Each half of a drone's foreplane needs a support inside its skins just inboard of the elevator, which starts 122 mm from the aircraft's centre plane; that makes 120 a year. The section there is 173 mm long and about 17 mm thick under 0.7 mm skins, and with x forward from the trailing edge and z above the chord line, an 8 mm spar passes at (82, 2), a 5 mm pin that stops the foreplane twisting at (142, 2), and the turning 4 mm elevator rod at (40, 1.5). A strip fills the first 5 mm inside the nose; at 3 g the half foreplane lifts 25 N about 42 mm ahead of the spar.

The lift tries to twist the foreplane about its spar with 25 × 42 = 1,050 N mm. The pin is 60 mm ahead of the spar, so it takes about 18 N, which on 5 × 3 mm is about 1 MPa. Spruce carries that at less mass than plywood, provided the grain runs along the rib, and a laser cuts outline and holes in one pass.

The rib is 3 mm thick, with its outboard face at 122 mm. Its outline lies 0.1 mm inside the skins for glue. At the front it stops just behind the nose strip, and at the back 12 mm from the trailing edge, where less than 3 mm of height is left and a wooden point would break.

The holes are 0.2 mm over size: glue room for spar and pin, running clearance for the rod. About 3 mm of wood remains above and below the spar and 2 mm at the rod, so I cut no lightening holes.

The part in CadQuery (millimetres):

```python
"""Canard root rib, drawn flat: x runs forward from the trailing edge, y is the height above the chord line (the brief's z), and the thickness lies along z."""

import math
import cadquery as cq

PLY = 3
CANARD_SKIN = 0.7
GLUE = 0.1
SLOT_PLAY = 0.2  # tabs, notches and tubes in laser-cut wood
TRAILING_GAP = 0.15  # half the glue line in a trailing edge
UPPER, LOWER = 1, -1


class Panel:
    """A wing, canard or fin. In its own frame x runs forward from the trailing edge, y outboard and z across the thickness."""

    def __init__(self, rows, skin, sweep, hinge, notch):
        self.rows = rows  # span, chord, thickness and camber of four-digit NACA sections
        self.skin = skin
        self.sweep = sweep  # of the leading edge
        self.hinge = hinge  # x, z
        self.notch = notch  # span of the control surface's cut-out


CANARD = Panel(((0, 208, 0.095, 0.01), (335, 112, 0.12, 0.02)), CANARD_SKIN, 16, (40, 1.5), (122, 320))
EDGE_DEPTH = 5
RIB_TAIL, RIB_NOSE = 12, EDGE_DEPTH + GLUE  # ribs stop short of both edges
CANARD_SPAR = (82, 2, 8)
CANARD_PIN = (142, 2, 5)
ROD_D = 4
FAR = 3000  # larger than the aircraft


def foil(panel, row, side, depth, count):
    """Points of one side of a row, from the leading to the trailing edge, depth under the surface."""
    _, chord, thickness, camber = row

    def point(u):
        half = 5 * thickness * (0.2969 * math.sqrt(u) - 0.126 * u - 0.3516 * u**2 + 0.2843 * u**3 - 0.1036 * u**4)
        mean = camber / 0.16 * (0.8 * u - u * u) if u < 0.4 else camber / 0.36 * (0.2 + 0.8 * u - u * u)
        return chord * (1 - u), chord * (mean + side * half) + side * (panel.skin + TRAILING_GAP) * u

    points = []
    for u in [(k / count) ** 2 for k in range(count + 1)]:
        (x, z), (x0, z0), (x1, z1) = point(u), point(max(u - 1e-8, 0)), point(min(u + 1e-8, 1))
        stretch = (1 - u) / math.cos(math.radians(panel.sweep))  # a swept skin is thicker along the chord
        inward = (z0 - z1) * side * stretch, (x1 - x0) * side * bool(u)
        step = depth / math.hypot(*inward)
        points.append((x + step * inward[0] * stretch, z + step * inward[1]))
    return points


def aerofoil(panel, span, side, depth=0, count=16):
    """One side of the section at any span, blended from the rows."""
    weights = [math.prod((span - other[0]) / (row[0] - other[0]) for other in panel.rows if other != row) for row in panel.rows]
    columns = zip(*(foil(panel, row, side, depth, count) for row in panel.rows))
    return [tuple(sum(w * p[i] for w, p in zip(weights, column)) for i in (0, 1)) for column in columns]


def chord(panel, span, depth=0):
    return aerofoil(panel, span, UPPER, depth)[0][0]


def section(panel, span, depth=0):
    upper, lower = (aerofoil(panel, span, side, depth) for side in (UPPER, LOWER))
    return (
        cq.Workplane("XY")
        .spline(upper, parameters=list(range(len(upper))))
        .lineTo(*lower[-1])
        .spline(lower, parameters=list(range(len(lower))))
        .wire()
    )


def rib_blank(panel, span, start=RIB_TAIL, thickness=PLY):
    """The room inside the skins for a rib whose inboard face is at span."""
    end = chord(panel, span + thickness, panel.skin) - RIB_NOSE
    room = cq.Workplane("XY", origin=(start, 0, 0)).box(end - start, FAR, thickness, centered=(False, True, False))
    return section(panel, span + thickness, panel.skin + GLUE).extrude(thickness).intersect(room)


span = CANARD.notch[0] - PLY
tubes = [CANARD_SPAR, CANARD_PIN, (*CANARD.hinge, ROD_D)]

rib = rib_blank(CANARD, span)
for x, y, d in tubes:
    rib = rib.cut(cq.Workplane("XY").center(x, y).circle((d + SLOT_PLAY) / 2).extrude(PLY))

result = rib
```
